A control board, 110 by 80 by 1.6 mm, stands on 10 mm spacers on a flat 3 mm aluminium tray inside a robot body that only sheds rain. The spacers, at x ±50, y ±35 from the board's centre, screw into M3 threads that run right through the tray. The board needs a cover sealed to IP65, from -30 to 50 °C; 40 a year. From the board's centre, six cables of 4 to 7 mm leave straight up from plugs at (37, 30), (14, 30), (-10, 30), (-36, 30), (-30, -29) and (30, -29). Each has a slit rubber bush for a 16 mm hole, 5 mm long. The tray can be tapped. The next unit starts at x -77, and a trimmed cable slot at y 51. The cover carries no load but the pull of its cables.

At 40 a year a mould can't pay, so the hood is printed in PETG, crown down and without supports. Its sealing rim is then the open upper side.

Inside it measures 114 by 84 by 32 mm. That leaves 2 mm round the board and 20 mm above it for parts and plugs. Walls are 5 mm, because the rim has to hold a groove 2.7 mm wide with 1.15 mm of plastic on each side. The groove is 1.5 mm deep, so a 2 mm O-ring is squeezed by a quarter.

The crown is also 5 mm, the length of the cable bushes, and has six 16 mm holes straight above the plugs. Four solid ears outside the wall take long M3 screws at x ±66, y ±24. The screws therefore lie outside the seal and need none of their own. The board's four spacers stand inside it, and water on the tray's back can creep in along their threads. The hood can't stop that: without sealant on all four threads the board isn't shut in to IP65, so they take it when the spacers go in.

The part in build123d (millimetres):

```python
"""Board hood. Keeps the weather off the control board: an O-ring lies in its rim, and each cable leaves through a rubber bush.
The board's spacers stand inside the ring, and take sealant on their threads in the tray."""

import math
from collections import namedtuple
from build123d import *

O_GROOVES = {2: (2.7, 1.5), 1.5: (2.1, 1.1)}  # by cord: width and depth of the O-ring's groove, for a quarter of squeeze
LEAD_SEALS = {4: (16, 5), 5: (16, 5), 7: (16, 5), 14: (24, 20)}  # by cable: the hole and the length of its slit rubber bush; a plug passes the hole
UP = (0, 0, 1)
DOWN = (0, 0, -1)
PITCH = {3: 0.5, 4: 0.7, 5: 0.8, 6: 1, 8: 1.25, 10: 1.5, 12: 1.75, 14: 1.5, 15: 1, 17: 1, 22: 1.5, 25: 1.5}
TAP_DRILL = {3: 2.5, 4: 3.3, 5: 4.2, 6: 5, 8: 6.8, 10: 8.5, 12: 10.2, 14: 12.5, 25: 23.5}
Holes = namedtuple("Holes", "kind d spots way depth through seat sink", defaults=(True, None, 0))


def tan(degrees):
    return math.tan(math.radians(degrees))


def grid(xs, ys, z=0):
    return [(x, y, z) for x in xs for y in ys]


def both(value):
    return (-value, value)


def level(spots, z):
    return [(p[0], p[1], z) for p in spots]


def drilled(d, spots, way, depth, through=True, seat=None, sink=0):
    """seat: a counterbore's diameter and depth; sink: a countersink's diameter."""
    return Holes("drill", d, spots, way, depth, through, seat, sink)


def core_depth(holes):
    """How far the drill's full diameter goes in a blind hole."""
    return holes.depth + (math.ceil(3 * PITCH[holes.d]) if holes.kind == "tap" else 0)


def core_d(holes):
    return {"tap": TAP_DRILL.get(holes.d), "ream": round(holes.d - (0.5 if holes.d > 13 else 0.2), 1)}.get(holes.kind, holes.d)


def chamfered(points):
    """A closed outline in which a point's third number is the chamfer at that corner."""
    out = []
    for before, point, after in zip([points[-1], *points], points, [*points[1:], points[0]]):
        if len(point) == 2:
            out.append(point)
            continue
        for other in (before, after):
            share = point[2] / math.dist(point[:2], other[:2])
            out.append((point[0] + (other[0] - point[0]) * share, point[1] + (other[1] - point[1]) * share))
    return out


def outline(points, plane=Plane.XY):
    """A sketch through corners; a corner's third number is its radius."""
    with BuildSketch(plane) as sketch:
        with BuildLine():
            Polyline(*(p[:2] for p in points), close=True)
        make_face()
        for x, y, radius in (p for p in points if len(p) == 3):
            fillet(sketch.vertices().sort_by_distance((x, y, 0))[0], radius)
    return sketch.sketch


def turned(profile):
    """A solid of revolution about z, from (diameter, z) corners with their chamfers."""
    with BuildPart() as part:
        revolve(outline(chamfered([(p[0] / 2, *p[1:]) for p in profile]), Plane.XZ), Axis.Z)
    return part.part


def hole_tool(h):
    """The room of one hole, with its mouth at z = 0."""
    mouth = [(h.seat[0], 0), (h.seat[0], -h.seat[1]), (h.d, -h.seat[1])] if h.seat else [(h.sink, 0), (h.d, (h.d - h.sink) / 2)] if h.sink else [(h.d, 0)]
    if h.through or h.kind in ("recess", "seat"):
        return turned([(0, 0), *mouth, (h.d, -h.depth), (0, -h.depth)])
    core = [(core_d(h), -h.depth), (core_d(h), -core_depth(h))] if h.kind == "tap" else []
    return turned([(0, 0), *mouth, (h.d, -h.depth), *core, (0, -core_depth(h) - core_d(h) / 2 / tan(59))])


def holed(part, table):
    """The part with every hole of the table."""
    if not table:
        return part
    tools = [Plane(p, z_dir=-Vector(h.way)).location * tool for h in table for tool in [hole_tool(h)] for p in h.spots]
    with BuildPart() as out:
        add(part, clean=False)
        add(tools, mode=Mode.SUBTRACT)
    return out.part


def pad(xs, ys, z, corner):
    return outline([(xs[0], ys[0], corner), (xs[1], ys[0], corner), (xs[1], ys[1], corner), (xs[0], ys[1], corner)], Plane.XY.offset(z))


CONTROL_PLUGS = {"supply": (37, 30), "safety": (-10, 30), "front lamps": (14, 30), "rear lamps": (-36, 30), "computer": (-30, -29), "bus": (30, -29)}
CONTROL_CABLES = {**dict.fromkeys(CONTROL_PLUGS, 5), "front lamps": 4, "rear lamps": 4, "computer": 7}
HOOD, HOOD_WALL, HOOD_CROWN = (124, 94, 37), 5, 5
HOOD_SCREWS = grid(both(HOOD[0] / 2 + 4), both(24))


def hood_outline(inset, z=0):
    return pad(both(HOOD[0] / 2 - inset), both(HOOD[1] / 2 - inset), z, 11 - inset)


def hood_groove(width, z):
    with BuildSketch(Plane.XY.offset(z)) as sketch:
        add(hood_outline((HOOD_WALL - width) / 2))
        add(hood_outline((HOOD_WALL + width) / 2), mode=Mode.SUBTRACT)
    return sketch.sketch


width, depth = O_GROOVES[2]
with BuildPart() as part:
    extrude(hood_outline(0), HOOD[2], dir=UP)
    for x, y, _ in HOOD_SCREWS:
        extrude(pad((x - 9 * (x > 0) - 4 * (x < 0), x + 9 * (x < 0) + 4 * (x > 0)), (y - 4, y + 4), 0, 2), HOOD[2], dir=UP)
    extrude(hood_outline(HOOD_WALL), HOOD[2] - HOOD_CROWN, dir=UP, mode=Mode.SUBTRACT)
    extrude(hood_groove(width, 0), depth, dir=UP, mode=Mode.SUBTRACT)
entries = [drilled(LEAD_SEALS[d][0], level([CONTROL_PLUGS[name]], HOOD[2]), DOWN, HOOD_CROWN) for name, d in CONTROL_CABLES.items()]

result = holed(part.part, [*entries, drilled(3.6, HOOD_SCREWS, UP, HOOD[2])])
```
